A wheeled training bench of about 175 kg stands on four corner uprights, each carrying the deck 620 mm above the wheel plate fixed under its foot. Measured up from that foot, horizontal rails 35 mm square meet the upright on two adjoining inner faces at 0 to 35 and at 585 to 620 mm, a 30 mm square rail is centred at 490, on the front pair another is centred at 385, and on the rear pair two 4 mm tabs for the rear panel's screws are centred at 110 and 510; the outer faces of the 35 mm rails must run on flush over the corner. On an uneven classroom floor two diagonal uprights may share the whole weight, 860 N each, and 400 uprights are needed a year.

The load is small, so the joints decide the section. I use square tube in S235, 35 × 35 with a 1.5 mm wall, sawn square to 620 mm. Its section is about 196 mm², so 860 N gives only 4.4 MPa in plain compression.

A thinner upright would carry the weight, but 35 mm matches the main rails: their outer faces line up and can be welded without packing. Flat sides also let every rail end be a plain square cut, which a round tube would not.

There are no holes. The rails, the rear pair's tabs and the wheel plate are welded to it, and it is powder coated with the finished frame. The wheel plate closes the lower end and the deck covers the upper one.

The model, in CadQuery:

```python
"""Post. It lies along x with its middle at the origin; both ends are alike, so either may be the foot."""

import cadquery as cq

FRAME_Z0 = 110
FRAME_Z1 = 730
TUBE = 35
TUBE_WALL = 1.5
TUBE_CORNER = 2.5

length = FRAME_Z1 - FRAME_Z0
bore = TUBE - 2 * TUBE_WALL

result = (
    cq.Workplane("XY")
    .box(length, TUBE, TUBE)
    .edges("|X")
    .fillet(TUBE_CORNER)
    .cut(
        cq.Workplane("XY")
        .box(length, bore, bore)
        .edges("|X")
        .fillet(TUBE_CORNER - TUBE_WALL)
    )
)
```
